This panel closes the back of a refrigerated centrifuge, 3,000 a year, and lets out warm air from the motor and the cooling unit without letting fingers in. In mm from the rotor's axis (right, seen from the front) and up from the base plate, the case runs from −282 to 463 and its deck's top is at 282; flanges take M4 screws at ±90 (up 265), ±266 and 447 (up 32 and 252), and an electronics tray with its own face fills ±162 up to 84. Two 13 mm snap-in plugs at ±130, up 240, cover the cords that free the lid after a power cut, an earth lead ends at 230, up 122, and warm air from the cooling unit's 200 mm fan reaches the rear at about 360, up 132, with 146 cm² of outlet already in the side wall.

The case's flanges give this panel its stiffness, so it can stay flat: 1.5 mm DC01, laser cut in one pass and powder coated, with no bends. Eight screws hold it, and it comes off to reach what lies behind.

A notch leaves 1 mm round the tray's face, so inlet and switch stay accessible.

Behind the cooling unit are 56 slots of 6 x 52 mm, which open 56 × 3.04 = 170 cm². With the side wall's 146 cm² that makes 316 cm², about the fan's own circle of π × 10² = 314 cm². The motor's air leaves low down, through eight more slots on each side of the tray. A finger does not pass a 6 mm slot, and at least 4 mm of metal stays between neighbours.

The two 13 mm holes take the plugs directly in the sheet. A pressed-in M4 nut holds the earth lead, on a spot masked from the paint, because powder coat insulates.

The model, in CadQuery:

```python
"""Rear panel. Its z counts from the floor under the centrifuge's feet; the base plate's top lies at z = 28."""

import cadquery as cq

REAR = 317
HALF = 282
RIGHT = 463
FOOT_H = 16
BASE_T = 12
DECK = 310
THIN = 1.5
FLOOR = FOOT_H + BASE_T
REAR_SCREWS = [(x, DECK - 17) for x in (-90, 90)] + [(x, z) for x in (16 - HALF, HALF - 16, RIGHT - 16) for z in (60, 280)]
PLUGS = [(x, 268) for x in (-130, 130)]
VENT_W = 6
VENT_L = 52
VENT_PITCH = 10
REAR_OUTLET = 360
MOTOR_OUTLETS = [(x, 68) for x in (-210, 210)]
CLINCH_HOLE = 5.4
CASSETTE_HALF = 162
CASSETTE_TOP = 112
PANEL_EARTH = (230, 150)
CONDENSER_FAN = (372, -113, 160)


def across(y):
    """The plane of x and z at y; it faces the front."""
    return cq.Workplane("XZ", origin=(0, y, 0))


def rounds(y, places, d, height):
    """Round pins, bosses or holes that stand on a plane."""
    return across(y).pushPoints(places).circle(d / 2).extrude(height)


def vents(y, middle, columns, rows, height):
    return (
        across(y)
        .center(*middle)
        .rarray(VENT_PITCH, VENT_L + 6, columns, rows)
        .slot2D(VENT_L, VENT_W, 90)
        .extrude(height)
    )


gap = CASSETTE_HALF + 1
opening = (
    across(REAR)
    .center(-gap, FLOOR)
    .rect(2 * gap, CASSETTE_TOP + 1 - FLOOR, centered=False)
    .extrude(THIN)
    .edges("|Y and >Z")
    .fillet(1)
)
panel = (
    across(REAR)
    .center(-HALF, FLOOR)
    .rect(HALF + RIGHT, DECK - 2 - FLOOR, centered=False)
    .extrude(THIN)
    .edges("|Y")
    .fillet(2)
    .cut(opening)
)
panel = panel.cut(vents(REAR, (REAR_OUTLET, CONDENSER_FAN[2]), 14, 4, THIN))  # an air outlet
for middle in MOTOR_OUTLETS:
    panel = panel.cut(vents(REAR, middle, 8, 1, THIN))  # for the motor's cooling air
panel = panel.cut(rounds(REAR, REAR_SCREWS, 5, THIN))
panel = panel.cut(rounds(REAR, PLUGS, 13, THIN))
panel = panel.cut(rounds(REAR, [PANEL_EARTH], CLINCH_HOLE, THIN))

result = panel
```
